A toy robot's left forearm is split lengthwise. We need its outer half, 200,000 a year. Together the halves must hold elbow and wrist in any pose by friction that can be set at assembly.

Datum: the elbow axis where it crosses the seam; y to the rear, z up.

- Inner half: a 1.4 mm screw at y 0.4, z −3.6 reaches 2.5 mm past the seam. Round it is a recess 3.2 mm across and 0.9 deep. Pins of 1.1 mm, 1.1 long, stand at y −2.2 and 3.0, z −3.9.
- Upper arm: a tongue 4 mm thick with a 2.2 mm end radius, centred on the seam. With the arm straight, its shank rises from the round end between y −0.5 and 2.2, and a heel of the same thickness reaches back to y 3.4 over the forearm's rear wall, its underside falling from z 2.5 to 2.0. Trunnions of 2 mm stand out 1.1 mm on each side. The elbow bends forward from straight to 90°, and must stop at both ends.
- Hand: a peg 3.4 mm thick rises from z −8.9 at y 0.4. After 1.9 mm it has a head, 4.8 mm across and 0.9 thick. It turns without end.
- The hand may be pulled with 90 N.

Friction that can be set means a clamp. This half is therefore cut 0.05 mm short of the seam plane, and its cheek and wrist bore are 0.02 mm a side tighter than tongue and peg. The screw then squeezes both joints before the seam can shut.

The thread needs length in a thin arm. A 3 mm spigot reaches 0.6 mm across the seam into the other half's recess, so the screw has 3.1 mm of plastic ahead of it, with a 1.12 mm pilot.

I mould the half in ABS. The notch for the tongue has a floor that stops the elbow at 90° and a back wall that stops it when straight. A blind hole takes the trunnion. The wrist's bore steps out over the peg's head, so a 90 N pull bears on that step: 90 / 9.2 = 10 MPa over both halves. Above the head are 0.5 mm of room, so its end doesn't rub. Half of a low round badge decorates the front.

The model, in CadQuery:

```python
"""Left forearm outer."""

import math
import cadquery as cq

WRIST = cq.Vector(0, 0.4, -8.9)  # from the elbow
DRAFT = 1
PLAY = 0.1  # a side, between mouldings
LEAD_IN = 0.3
GRIP, PINCH = 0.02, 0.1  # a forearm's halves sink in on tongue and wrist by the first, a side; their seam stays open by the second, so that the screw clamps both
OVERRUN = 2  # lofts run so far past their parting plane, and are trimmed to it
ARM_SCREW = (1.4, 5)
PILOT = 0.8
SPIGOT_H = 0.7
TONGUE_W = 4
TONGUE_R = 2.2
TONGUE_FRONT = 0.5
TRUNNION_D, TRUNNION_L = 2, 1.1
FOREARM_ROWS = [(WRIST.z, 3.3, 3.5, 3.5, 2.6, WRIST.y), (-8, 3.7, 3.9, 3.9, 2.6, WRIST.y), (-4, 4.05, 4.35, 4.35, 2.6, WRIST.y),
                (0, 3.95, 4.3, 4.3, 2.6, WRIST.y), (3.6, 3.7, 4, 4, 2.6, WRIST.y)]  # z, half depth, outward, inward, fullness, centre
FOREARM_TOP = [(-5, -0.6), (-3.2, 0.5), (-2.4, 2), (-1, 2.8), (1.5, 2.8), (5.5, 1.2)]  # y, z
FOREARM_BADGE, FOREARM_BADGE_Z = [(0, 2), (2.2, 2), (2, 3.65, 0.4), (1.3, 3.85, 2), (0, 3.95)], -4
ARM_SCREW_AT = (WRIST.y, -3.6)
ARM_SCREW_SEAT = 2.5
ARM_SPIGOT_D = 3
ARM_DOWELS, DOWEL_D = [(WRIST.y + s * 2.6, -3.9) for s in (-1, 1)], 1.1
WRIST_D, WRIST_L, WRIST_HEAD = 3.4, 1.9, (4.8, 0.9)
WRIST_ROOM = 0.5  # over the peg's head, where its gate's scar turns


def slope(degrees):
    return math.tan(math.radians(degrees))


def running(steps):
    """The running total of the steps, from 0."""
    marks = [0]
    for step in steps:
        marks.append(marks[-1] + step)
    return marks


def span(marks, at):
    """The index of the last mark that is not past a place."""
    return sum(mark <= at for mark in marks) - 1


def faired(rows, count):
    """Rows at even steps along the natural cubic spline through the given ones."""
    steps = [math.dist(a[:4], b[:4]) for a, b in zip(rows, rows[1:])]
    marks, columns = running(steps), []
    for values in zip(*rows):
        bends = [0] * len(rows)
        for k in [*range(1, len(steps))] * 30:
            turn = (values[k + 1] - values[k]) / steps[k] - (values[k] - values[k - 1]) / steps[k - 1]
            bends[k] = (6 * turn - steps[k - 1] * bends[k - 1] - steps[k] * bends[k + 1]) / (2 * (steps[k - 1] + steps[k]))
        columns.append([])
        for run in (marks[-1] * i / (count - 1) for i in range(count)):
            k = min(span(marks, run), len(steps) - 1)
            t = (run - marks[k]) / steps[k]
            sag = ((1 - t) ** 3 - (1 - t)) * bends[k] + (t ** 3 - t) * bends[k + 1]
            columns[-1].append((1 - t) * values[k] + t * values[k + 1] + sag * steps[k] ** 2 / 6)
    return list(zip(*columns))


def section(z, half, depth, full, centre, lean, crown):
    """A D-shaped level section that stands out of the parting plane by depth, and leans in by its draft."""
    lean = min(lean, 0.3 * half / depth)
    turns = [k * math.pi / 400 for k in range(201)]
    rises = [depth * math.sin(t) ** (2 / full) for t in turns]
    side = [(half + lean * OVERRUN, -OVERRUN), *(((half - lean * r) * abs(math.cos(t)) ** (2 / crown), r) for t, r in zip(turns, rises))]
    fine = [cq.Vector(v, centre + u, z) for u, v in side + [(-u, v) for u, v in side[-2::-1]]]
    run = running([(b - a).Length for a, b in zip(fine, fine[1:])])
    spots = [(span(run, s), s) for s in (run[-1] * k / 20 for k in range(1, 20))]
    points = [fine[0], *(fine[i] + (fine[i + 1] - fine[i]) * ((s - run[i]) / (run[i + 1] - run[i])) for i, s in spots), fine[-1]]
    ways = [cq.Vector(way, -lean, 0).normalized() * (run[-1] / 20) for way in (1, -1)]
    curve = cq.Edge.makeSpline(points, tangents=ways, parameters=list(range(21)), scale=False)
    return cq.Wire.assembleEdges([curve, cq.Edge.makeLine(fine[-1], fine[0])])


def beyond(level=0):
    """All that lies behind the parting plane."""
    return cq.Workplane("YZ", origin=(level, 0, 0)).rect(120, 120).extrude(-60)


def half_body(rows, crown=2.4, count=16):
    """A smooth half solid on one side of the parting plane, lofted upward through rows. crown: 2 is round across, 4 nearly flat."""
    rows = faired(rows, count)
    near = [(rows[max(k - 1, 0)], rows[min(k + 1, count - 1)]) for k in range(count)]
    steep = [min(math.hypot(1, (abs(b[1] - a[1]) + abs(b[5] - a[5])) / (b[0] - a[0])), 4) for a, b in near]
    sections = [section(z, half, outward, full, centre, slope(DRAFT) * s, crown)
                for (z, half, outward, _, full, centre), s in zip(rows, steep)]
    return cq.Workplane(obj=cq.Solid.makeLoft(sections)).cut(beyond())


def badge():
    """A round badge on the front; a third number rounds that corner of its profile."""
    profile = cq.Sketch().polygon([p[:2] for p in FOREARM_BADGE + FOREARM_BADGE[:1]])
    for u, v, radius in [p for p in FOREARM_BADGE if len(p) == 3]:
        profile = profile.reset().vertices(cq.selectors.NearestToPointSelector((u, v, 0))).fillet(radius)
    plane = cq.Plane(origin=(0, 0, FOREARM_BADGE_Z), xDir=(1, 0, 0), normal=(0, 0, -1))
    return cq.Workplane(plane).placeSketch(profile.reset()).revolve(360, (0, 0, 0), (0, 1, 0))


def spigot():
    """A pin with a lead-in at its tip."""
    root, tip = 0.5, PLAY - SPIGOT_H
    r = ARM_SPIGOT_D / 2 - (root - tip) * slope(DRAFT)
    return (
        cq.Workplane("XY", origin=(0, *ARM_SCREW_AT))
        .polyline([(root, 0), (root, ARM_SPIGOT_D / 2), (tip + LEAD_IN, r), (tip, r - LEAD_IN), (tip, 0)])
        .close()
        .revolve(360, (0, 0, 0), (1, 0, 0))
    )


def wrist_bore():
    d, t = WRIST_HEAD
    shoulder = WRIST_L - 0.05
    neck = cq.Workplane("XY", origin=(0, WRIST.y, WRIST.z - 1)).circle(WRIST_D / 2 - GRIP).extrude(1 + shoulder)
    head = (
        cq.Workplane("XY", origin=(0, WRIST.y, WRIST.z + shoulder))
        .circle(d / 2 + PLAY)
        .extrude(WRIST_L + t + WRIST_ROOM - shoulder)
    )
    return neck.union(head)


def elbow_notch():
    """Room for the tongue. Its floor and its back wall are the elbow's stops."""
    cheek = TONGUE_W / 2 - GRIP
    room = cq.Workplane("XY", origin=(-cheek, -6, -TONGUE_FRONT - 0.02)).box(
        2 * cheek, 6 + TONGUE_R + 0.02, 6 + TONGUE_FRONT + 0.02, centered=False
    )
    return cq.Workplane("YZ", origin=(-cheek, 0, 0)).circle(TONGUE_R + PLAY).extrude(2 * cheek).union(room)


def forearm_top():
    levels = [
        cq.Wire.makePolygon([cq.Vector(h, y, z) for y, z in [(y, z - e) for y, z in FOREARM_TOP] + [(6, 8), (-6, 8)]], close=True)
        for h, e in ((-1, 0), (5, 0.15))
    ]
    return cq.Workplane(obj=cq.Solid.makeLoft(levels, True))


def make_left_forearm_outer():
    trunnion = cq.Workplane("YZ").circle(TRUNNION_D / 2 + PLAY).extrude(TONGUE_W / 2 + TRUNNION_L + PLAY)
    pilot = (
        cq.Workplane("YZ", origin=(-SPIGOT_H, *ARM_SCREW_AT))
        .circle(PILOT * ARM_SCREW[0] / 2)
        .extrude(SPIGOT_H + ARM_SCREW[1] - ARM_SCREW_SEAT + 0.7, taper=0.5)
    )
    dowels = cq.Workplane("YZ").pushPoints(ARM_DOWELS).circle(DOWEL_D / 2 + PLAY).extrude(1.3)
    return (
        half_body(FOREARM_ROWS, crown=2.6, count=9)
        .union(badge())
        .cut(beyond(PINCH / 2))
        .cut(forearm_top())
        .union(spigot())  # it gives the screw two diameters of thread
        .cut(elbow_notch())
        .cut(wrist_bore())
        .cut(trunnion)
        .cut(pilot)
        .cut(dowels)
    )


result = make_left_forearm_outer()
```
